- Needed: 600 a year, two for each aircraft.
- The leg carries one front corner of a 5.9 kg drone on grass or gravel, in full sun.
- Datum: x outward from the aircraft's centreline, z up from the ground.
- It is held between two upright plywood frames whose facing sides are 18 mm apart. Both are drilled for M4 at x 13 and x 35, z 143.5.
- A side plate's lower edge, at x 60 to 63 and z 152, can bear on it from above.
- The body's flank is at x 76 and its belly at z 120. The leg leaves through a slot in the flank, open from z 105 to 152.
- The opposite leg takes the space beyond x 0.
- The two feet should stand at least 300 mm apart.
- Load: 85 N upward at the foot in a hard landing.

The foot's centre is at x 167, which gives a stance of 334 mm. From there 85 N bends the leg over a lever of about 100 mm. At the bend the arm is 15 mm deep and 17.4 thick, so the stress is 8,600/650 = 13 MPa. ASA bears that and stands sunlight.

The leg is printed lying on its side. The beads then run along the arm, and bending does not pull the layers apart. The foot is wider than the arm, so the arm's lower face prints on supports and comes out rough. The 0.6 mm of play in the 18 mm gap allows for this, and a 1.5 mm chamfer at the inner end leads it in.

The flat top bears on the side plate's edge, and two M4 holes 22 mm apart hold the inner end against the turning moment. The shoe is 19 x 69 mm, to spread the load on soft ground, and flares up into the arm.

CAD program (CadQuery, mm):

```python
"""Front leg."""

import cadquery as cq

FRAME_PLY = 4
M4_CLEAR = 4.5
LEG_FRAMES_Y = (33, 55)
LEG = [(3, 135), (63, 135), (158, 12), (171, 12), (69, 152), (3, 152)]  # x, z; its top bears on the side plate's foot
LEG_GAP, LEG_PLAY, LEG_LEAD_IN = LEG_FRAMES_Y[1] - LEG_FRAMES_Y[0] - FRAME_PLY, 0.6, 1.5  # the play allows for the face that is printed on supports; the bolts draw the frames in
LEG_W, LEG_SCREWS_X, LEG_SCREW_Z, SHOE = LEG_GAP - LEG_PLAY, (13, 35), 143.5, (167, 19, 69)  # shoe: x, width, length

x, width, length = SHOE
leg = (
    cq.Workplane("XZ")
    .polyline(LEG)
    .close()
    .pushPoints([(screw_x, LEG_SCREW_Z) for screw_x in LEG_SCREWS_X])
    .circle(M4_CLEAR / 2)
    .extrude(LEG_W / 2, both=True)
    .edges("|Y")
    .edges(cq.selectors.BoxSelector((50, -1, 130), (80, 1, 160)))
    .fillet(8)
    .faces("<X")
    .edges()
    .chamfer(LEG_LEAD_IN)
)

sections = [
    cq.Sketch().rect(across, along).vertices().fillet(2).moved(cq.Location((middle, 0, z)))
    for z, middle, across, along in ((6, x, width - 2, length - 18), (30, x - 16, 12, LEG_W - 2))
]
ankle = cq.Workplane("XY").placeSketch(*sections).loft()

shoe = (
    cq.Workplane("XY")
    .box(width, length, 6, centered=(True, True, False))
    .edges("|Z")
    .fillet(4)
    .faces("<Z")
    .edges()
    .chamfer(1.5)
    .translate((x, 0, 0))
)

result = leg.union(ankle).union(shoe)
```
